An infrared camera looks straight up through a dark window, and its own lamps must not shine into the lens by way of that window. We need a light shield between camera and window.

Datum: the lens axis at the camera body's top face, z up, x forward. The lens is 14 mm across and 7 mm high, and sees 60 degrees to every side of its axis. The window's underside is 9.2 mm up on the axis and rises 16 degrees towards the rear. The lamps stand in a horseshoe; their inner edges lie on a 27 mm circle whose centre is 4 mm behind the axis. The body ends 17 mm behind the axis. Heights vary by a few tenths, and nothing may press hard on the window. 2,000 a year, indoors.

The shield has to touch the window all round, or light leaks in, so it is soft: a black foam tube, glued to the camera and lightly squeezed.

The outside is 26 mm, which fits inside the lamps' 27 mm circle, and the wall is 2 mm. The 22 mm bore then touches the lens in front and stands 15 mm from the axis behind.

That offset helps where the wall is tallest. From the lens's top, 7 mm up, the edge of the view climbs to 7 + 15/tan 60° = 15.7 mm at the rear wall. The window is 13.5 mm up there, so the wall stays out of sight by 2 mm. With the tube centred on the lens, only 1 mm would remain.

The upper end is mitred 16 degrees to lie flat on the window. On the tube's own axis the length is 11.2 mm for a gap of 10.4, so 0.8 mm of squeeze takes up the height errors. Two cuts from bought tube make it, without a mould.

The part in FreeCAD (millimetres):

```python
"""Lens hood. The origin is on the tube's own axis, 4 mm behind the lens axis, at the camera body's top face; z is up, x forward."""

import FreeCAD as App
import Part
from FreeCAD import Vector

HEAD_SLOPE = 16
LENS_HOOD_BORE = 22
LENS_HOOD_WALL = 2
LENS_HOOD_L = 11.2


def make_lens_hood():
    tube = ring(LENS_HOOD_BORE, LENS_HOOD_BORE + 2 * LENS_HOOD_WALL, 2 * LENS_HOOD_L)
    size = 4 * LENS_HOOD_L
    above = Part.makeBox(size, size, size, Vector(-size / 2, -size / 2, 0))
    above.Placement = App.Placement(
        Vector(0, 0, LENS_HOOD_L), App.Rotation(Vector(0, 1, 0), HEAD_SLOPE)
    ) * above.Placement
    return tube.cut(above)


def ring(bore, d, length):
    return Part.makeCylinder(d / 2, length).cut(Part.makeCylinder(bore / 2, length))


result = make_lens_hood()
Part.show(result)
```
